- Carries the wire round the ends of a stator's teeth; one at each end, 20,000 a year.
- Datum: the core's end face, and the motor's axis.
- Core: 42 mm bore; 12 teeth, 5.2 wide; slots from 22.2 to 31 mm along the tooth, with 2.4 openings. Three 2.5 mm holes on a 64.6 circle, at 90° and every 120°.
- Coils: 0.7 mm wire, between 23.35 and 30.45 from the axis. Slot wedges stand 7.5 above the face, just inside them. Slot liners, 0.5 thick and against the iron, stand 2.5 above the face.
- One end faces a 68.6 mm housing bore with a groove at 90°, 3 wide and 34.9 from the axis. This must set the stator's angle.
- The other end holds two 0.64 mm square pins a tooth, 22.1 out and 3.4 apart. A circuit board rests 9.5 above the face. A 67.6 mm bore surrounds the part from 6 mm up.
- Up to about 115 °C, flame retardant.

Twelve wire guides in one piece call for moulding, and one shape for both ends needs one tool. PBT with 30 % glass stands the heat; it must be a V-0 grade, since the plain one is not flame retardant.

A 1.5 mm ring repeats the core's slots and is 68 across. On each tooth a saddle 3.5 high with rounded edges lets the wire bend. A cheek 7 high keeps the turns from sliding into the wedge's way. A twelve-sided wall, 1.2 thick, holds them on the outside. It is 9.5 high, so the board rests on it, and its corners clear the 67.6 bore by about 0.4.

Pin seats are round, 0.8 across and 3 deep, so only a pin's corners bite. Three tapered pegs enter the core's holes. A tab 2.7 wide, reaching 34.75, fits the groove with 0.15 all round. The gate sits on a flat cut 0.7 into the rim, so its vestige passes the housing.

The model, in build123d:

```python
"""End insulator."""

import functools
import math
from build123d import *

DRAFT = 2
MOULD_FILLET = 0.5
STATOR_KEY_W, STATOR_KEY_R = 3, 34.9  # an extruded groove that boring leaves in the shoulder; it clocks the stator
SLOTS = 12
STATOR_BORE = 42
TOOTH_W = 5.2
TOOTH_TIP = 22.2  # along a tooth, from the axis: where the slot begins
TOOTH_ROOT = 31  # and where it ends
SLOT_OPENING = 2.4
SLOT_FILLET = 0.8
PEG_CIRCLE, PEG_HOLE, PEG_L = 64.6, 2.5, 2.5  # the stacking holes also locate the insulators
LINER_T = 0.5
WEDGE_T = 0.6
INSULATOR_D = 68
INSULATOR_T = 1.5
INSULATOR_H = 9.5
INSULATOR_WALL = 1.2
GATE_FLAT = 0.7  # on the rim; keeps the gate's vestige off the housing's shoulder
SADDLE_H, SADDLE_R = 3.5, 1
CHEEK_W, CHEEK_H = 8.4, 7
COIL_INNER = TOOTH_TIP + LINER_T + WEDGE_T + 0.05
PIN_R = 22.1
PIN_PITCH = 3.4
PIN_SEAT_D, PIN_DEPTH = 0.8, 3  # only their corners bite
DOWN = (Align.CENTER, Align.CENTER, Align.MAX)


def polar(r, angle):
    return r * math.cos(math.radians(angle)), r * math.sin(math.radians(angle))


def circle_of(d, count, start):
    return [polar(d / 2, start + 360 * k / count) for k in range(count)]


def swung(point, angle):
    """The point turned about the axis; a corner radius stays with it."""
    x, y, *more = point
    c, s = polar(1, angle)
    return (x * c - y * s, x * s + y * c, *more)


def lean(height, angle=DRAFT):
    return height * math.tan(math.radians(angle))


def outline(points, plane=Plane.XY):
    """A closed outline; a third number rounds that corner."""
    with BuildSketch(plane) as sketch:
        with BuildLine():
            Polyline(*[p[:2] for p in points], close=True)
        make_face()
        for x, y, r in (p for p in points if len(p) == 3):
            fillet(sketch.vertices().sort_by_distance((x, y, 0))[0], r)
    return sketch.sketch


PEG_HOLES = circle_of(PEG_CIRCLE, 3, 90)


def stator_key(play=0.0):
    """The outline of the groove at the top of the housing's bore; with play, of the tab that enters it."""
    half, foot, top = STATOR_KEY_W / 2 - play, INSULATOR_D / 2 - 1, STATOR_KEY_R - play
    return outline([(half, foot), (half, top, 0.4), (-half, top, 0.4), (-half, foot)])


HALF_SLOT = 180 / SLOTS


def across_slot(point):
    """The point's mirror image in the middle plane of the slot that follows the tooth on +x."""
    x, y = point[:2]
    c, s = polar(1, 2 * HALF_SLOT)
    return (x * c + y * s, x * s - y * c, *point[2:])


def slot_side(inset=0.0):
    """From under the tooth's tip along its flank to the slot's deepest point; inset is the distance from the iron."""
    corner, root = SLOT_FILLET - inset, TOOTH_ROOT - inset
    return [(TOOTH_TIP + inset, TOOTH_W / 2 + inset, corner), (root, TOOTH_W / 2 + inset, corner), (root, lean(root, HALF_SLOT), corner)]


def beside(u, gap):
    """The point at u along the tooth that lies on the edge of a gap about the slot's middle plane."""
    return u, lean(u, HALF_SLOT) - gap / 2 / math.cos(math.radians(HALF_SLOT))


def slot_points():
    side = [beside(STATOR_BORE / 2 - 2, SLOT_OPENING), beside(TOOTH_TIP, SLOT_OPENING), *slot_side()]
    return side + [across_slot(p) for p in side[-2::-1]]


@functools.cache
def slotted_ring(d, bore):
    with BuildSketch() as sketch:
        Circle(d / 2)
        Circle(bore / 2, mode=Mode.SUBTRACT)
        with PolarLocations(0, SLOTS):
            add(outline(slot_points()), mode=Mode.SUBTRACT)
    return sketch.sketch


PINS = [swung((PIN_R, side * PIN_PITCH / 2), 360 * k / SLOTS) for k in range(SLOTS) for side in (-1, 1)]  # each coil's start and end

tip = STATOR_BORE / 2 + 0.1
with BuildPart() as insulator:
    extrude(slotted_ring(INSULATOR_D, 2 * tip), INSULATOR_T)
    extrude(stator_key(0.15), INSULATOR_T)
    split(bisect_by=Plane.YZ.offset(INSULATOR_D / 2 - GATE_FLAT), keep=Keep.BOTTOM)
    with BuildSketch(Plane.XY.offset(INSULATOR_T)):  # outer wall; the connection board rests on it
        RegularPolygon(TOOTH_ROOT + 0.1 + INSULATOR_WALL, SLOTS, major_radius=False, rotation=HALF_SLOT)
    wall = extrude(amount=INSULATOR_H - INSULATOR_T, taper=0.7)
    fillet([insulator.edges().sort_by_distance(foot.center())[0] for foot in wall.edges().group_by(Axis.Z)[0]], MOULD_FILLET)
    with BuildSketch(Plane.XY.offset(INSULATOR_T)):
        RegularPolygon(TOOTH_ROOT + 0.1, SLOTS, major_radius=False, rotation=HALF_SLOT)
    extrude(amount=INSULATOR_H - INSULATOR_T, taper=-0.7, mode=Mode.SUBTRACT)
    half = TOOTH_W / 2
    side = [(tip, CHEEK_W / 2), (TOOTH_TIP, CHEEK_W / 2), (TOOTH_TIP, half), (COIL_INNER, half)]
    cheek = outline([(u, -v) for u, v in side] + side[::-1], Plane.XY.offset(INSULATOR_T))
    saddle = outline([(-half, 0), (half, 0), (half, SADDLE_H, SADDLE_R - 0.1), (-half, SADDLE_H, SADDLE_R - 0.1)], Plane.YZ.offset(TOOTH_TIP - 0.5))
    for k in range(SLOTS):
        extrude(cheek.rotate(Axis.Z, 360 * k / SLOTS), CHEEK_H - INSULATOR_T, taper=0.6)  # keeps the turns out of the wedge's way
        extrude(saddle.rotate(Axis.Z, 360 * k / SLOTS), TOOTH_ROOT - TOOTH_TIP + 1)  # the wire bends over it
    with Locations(*[(x, y, CHEEK_H) for x, y in PINS]):
        Cylinder(PIN_SEAT_D / 2, PIN_DEPTH, align=DOWN, mode=Mode.SUBTRACT)
    with Locations(*PEG_HOLES):
        Cone(PEG_HOLE / 2 - 0.25, PEG_HOLE / 2 - 0.1, PEG_L, align=DOWN)

result = insulator.part
```
